- Joins the blade disc of a robotic mower to its motor shaft. It must run true at 2,500 rpm.
- Datum: the face against which the disc lies, on the shaft's axis; up is toward the motor, in mm.
- Shaft: 8 across, with a shoulder at +8 and its end at -2. The end has an M4 thread.
- A key of 2 x 2 x 8 stands 0.8 out of the shaft, from -1 to +7.
- Disc: plastic, 3 thick, centre hole 14.2, three holes for M4 screws on a 26 circle.
- Heads of the motor's fixing screws hang down to +8.8, from 16.2 radius outward.
- Greatest torque: 0.52 Nm, when the motor brakes.
- Wet grass; the disc comes off for service, the hub stays.
- 20,000 a year.

Bore, disc face and centring spigot have to run true to each other, so the hub is turned from aluminium bar in one chucking. The tapped holes and the broached keyway follow.

At 0.52 Nm the key presses with 0.52 / 0.004 = 130 N. Over 0.8 x 6 mm of straight flank that is 27 MPa, far below the yield of 6061-T6. The keyway is 1.0 deep, which leaves 0.2 above the key.

The flange is 36 across and 8 high. It fills the space up to the shoulder and stays 0.8 below the motor's screw heads. Three M4 threads go right through it, so a 10 mm screw holds over 7 mm behind the disc.

The spigot is 14 across and 2.5 long. It ends 0.5 beyond the shaft, so a washer under the end screw clamps the hub against the shoulder instead of bottoming on the shaft. The washer can be smaller than the disc's hole, and the disc then comes off alone.

CAD program (FreeCAD, mm):

```python
"""Disc hub. Its origin lies in the face on which the disc sits. A key drives it, and an end screw clamps it to the shaft's shoulder."""

import math
import FreeCAD as App
import Part
from FreeCAD import Vector

HUB_D = 36
HUB_HIGH = 8
HUB_PCD = 26
HUB_PILOT = 14
HUB_PILOT_LONG = 2.5
SPINDLE_D = 8
SPINDLE_KEY = (2, 8)
KEYWAY = 1.0


def ring_of(radius, count, start=0):
    return [(radius * math.cos(a), radius * math.sin(a)) for a in (math.radians(start + 360 * k / count) for k in range(count))]


def rod(d, z0, z1, at=(0, 0)):
    return Part.makeCylinder(d / 2, z1 - z0, Vector(*at, z0))


def seat(d, mouth, floor, lead=0.5):
    """A bore with a lead-in at its mouth."""
    lead_in = Part.makeCone(d / 2, d / 2 + 2 * lead, 2 * lead, Vector(0, 0, mouth - lead))
    return rod(d, floor, mouth + 2 * lead).fuse(lead_in).removeSplitter()


HUB_SCREWS = ring_of(HUB_PCD / 2, 3, 60)

hub = rod(HUB_D, 0, HUB_HIGH).fuse(rod(HUB_PILOT, -HUB_PILOT_LONG, 0)).removeSplitter()
end_edges = [e for e in hub.Edges
             if abs(e.CenterOfMass.z + HUB_PILOT_LONG) < 1e-4 or abs(e.CenterOfMass.z - HUB_HIGH) < 1e-4]
hub = hub.makeChamfer(0.5, end_edges)

hub = hub.cut(seat(SPINDLE_D, HUB_HIGH, -4, lead=0.3))
for at in HUB_SCREWS:
    hub = hub.cut(rod(4, -1, HUB_HIGH + 1, at))
keyway = Part.makeBox(SPINDLE_D / 2 + KEYWAY, SPINDLE_KEY[0], HUB_HIGH + 5, Vector(0, -SPINDLE_KEY[0] / 2, -4))
hub = hub.cut(keyway)

result = hub.removeSplitter()
Part.show(result)
```
